Live axle for a robot's hub-motor wheel. Datum: the inboard face of the inner bearing; plus is outboard.

- Two 6001 bearings (12 × 28 × 8 mm) at 0 to 8 and 27 to 35 mm, with a spacer between their inner rings. An M10 × 1 nut, 5 mm high, on a 2 mm washer clamps them from inboard.
- The bearing housing has a 24 mm hole from 35 to 37 mm.
- Motor can: 4 mm web from 42 mm, 12 mm bore. The wheel rim's 6 mm hub lies on it, also 12 mm bore. The rim must come off from outside without freeing the can.
- A 6 × 2.5 mm encoder magnet sits at the inboard end, its face at −14 mm, read by a chip beyond it.

Torque peaks at 15 N·m. The wheel's centre plane is at 43 mm and takes 430 N, plus 200 N sideways at 90 mm radius. Floors get mopped. 200 a year.

Journal, shoulder, flange and spigot share one centre, so the axle is turned from bar in one piece. 303 stainless resists damp, cuts well and is practically non-magnetic, which keeps the encoder magnet's field undisturbed.

The 12 mm journal takes both bearings. At the outer one it bends with 430 × 0.012 + 200 × 0.09 = 23 N·m, about 137 MPa. A 16.8 mm shoulder touches only the bearing's inner ring and passes through the housing's 24 mm hole. Then comes a 28 mm flange, 1 mm clear of the housing.

The flange has three M3 threads for the can and three pressed dowels on a 21 mm circle. The dowels reach through the can into the rim and share the torque, 480 N each. A 12 mm spigot centres can and rim, and an M6 thread in its end holds the rim with one screw. So the wheel comes off and the can stays. At the inboard end a shallow 6.1 mm seat centres the magnet.

The model, in build123d:

```python
"""Axle. z points outboard, and the brief's datum, the inboard face of the inner bearing, lies at z = 247."""

import math
from build123d import *

EDGE = 0.5
THREAD_PITCH = {3: 0.5, 4: 0.7, 5: 0.8, 6: 1.0}


def polar(r, angle, centre=(0, 0)):
    return (centre[0] + r * math.cos(math.radians(angle)), centre[1] + r * math.sin(math.radians(angle)))


def bolt_circle(d, count, first=0, centre=(0, 0)):
    return [polar(d / 2, first + k * 360 / count, centre) for k in range(count)]


def broken(*profile, edge=EDGE):
    """A turned section with a lead-in chamfer on every square outside corner."""
    turn = sum(a[0] * b[1] - b[0] * a[1] for a, b in zip(profile, profile[1:] + profile[:1]))
    points = []
    for a, b, c in zip(profile[-1:] + profile, profile, profile[1:] + profile[:1]):
        legs = [Vector((p[0] - b[0]) / 2, p[1] - b[1]) for p in (a, c)]
        size = min(edge, 0.4 * min(leg.length for leg in legs))
        if b[0] and legs[1].cross(legs[0]).Z * turn > 0 and abs(legs[0].dot(legs[1])) < 1e-6:
            points += [(b[0] + 2 * size * leg.normalized().X, b[1] + size * leg.normalized().Y) for leg in legs]
        else:
            points.append(b)
    return points


ENCODER_SEAT = 6.1
HUB_FACE = 247
WHEEL_BEARING_Z, AXLE_END, AXLE_POCKET, AXLE_THREAD = (HUB_FACE, 274), 235.5, 0.8, (238.5, 245.8)
FLANGE_D = 28
FLANGE_Z = 285
WHEEL_DOWELS = bolt_circle(21, 3)
ROTOR_SCREWS = bolt_circle(21, 3, 60)
ROTOR_WEB = (289, 293)
RIM_BORE = 12
RIM_HUB_TOP = 299
AXLE_SECTION = broken((0, AXLE_END - AXLE_POCKET), (8, AXLE_END - AXLE_POCKET), (8, AXLE_THREAD[0]), (10, AXLE_THREAD[0]), (10, HUB_FACE + 0.5), (11.99, HUB_FACE + 0.5),
                      (11.99, WHEEL_BEARING_Z[1] + 8), (16.8, WHEEL_BEARING_Z[1] + 8), (16.8, FLANGE_Z), (FLANGE_D, FLANGE_Z), (FLANGE_D, ROTOR_WEB[0]),
                      (RIM_BORE - 0.03, ROTOR_WEB[0]), (RIM_BORE - 0.03, RIM_HUB_TOP - 0.5), (0, RIM_HUB_TOP - 0.5))


def outline(points):
    """A closed outline through (x, y) or (x, y, corner radius)."""
    corners = [p[:2] for p in points]
    turn = sum(a[0] * b[1] - b[0] * a[1] for a, b in zip(corners, corners[1:] + corners[:1]))
    with BuildSketch(mode=Mode.PRIVATE) as sketch:
        Polygon(*(corners if turn > 0 else corners[::-1]), align=None)
        for x, y, radius in (p for p in points if len(p) > 2):
            fillet(sketch.vertices().sort_by_distance((x, y, 0))[0], radius)
    return sketch.sketch


def discs(d, *centres):
    with BuildSketch(mode=Mode.PRIVATE) as sketch:
        with Locations(*(centres or [(0, 0)])):
            Circle(d / 2)
    return sketch.sketch


def prism(sketch, start, end, along="z"):
    """A sketch in (x, y), (y, z) or (x, z), extruded between two levels of the third axis."""
    plane = {"z": Plane.XY.offset(start), "x": Plane.YZ.offset(start), "y": Plane.XZ.offset(-end)}[along]
    with BuildPart(mode=Mode.PRIVATE) as part:
        extrude(plane * sketch, end - start, dir=plane.z_dir)
    return part.part


def turned(*profile):
    """A section of (diameter, z), revolved about z."""
    with BuildPart(mode=Mode.PRIVATE) as part:
        revolve(Plane.XZ * outline([(d / 2, *rest) for d, *rest in profile]), Axis.Z)
    return part.part


def cut(*solids):
    add(list(solids), mode=Mode.SUBTRACT)


def holes(d, centres, start, end, along="z"):
    cut(prism(discs(d, *centres), min(start, end), max(start, end), along))


def tapped(size, centres, face, depth, along="z"):
    """Blind threads that run from a face by a signed depth; the tap drill goes two pitches further."""
    holes(size, centres, face, face + depth, along)
    holes(size - THREAD_PITCH[size], centres, face, face + depth + math.copysign(2 * THREAD_PITCH[size], depth), along)


with BuildPart() as axle:
    add(turned(*AXLE_SECTION))
    holes(ENCODER_SEAT, [(0, 0)], AXLE_END - AXLE_POCKET, AXLE_END)
    tapped(6, [(0, 0)], RIM_HUB_TOP - 0.5, -13)  # one screw frees the wheel
    holes(2.97, WHEEL_DOWELS, FLANGE_Z, ROTOR_WEB[0])
    holes(3, ROTOR_SCREWS, FLANGE_Z, ROTOR_WEB[0])

result = axle.part
```
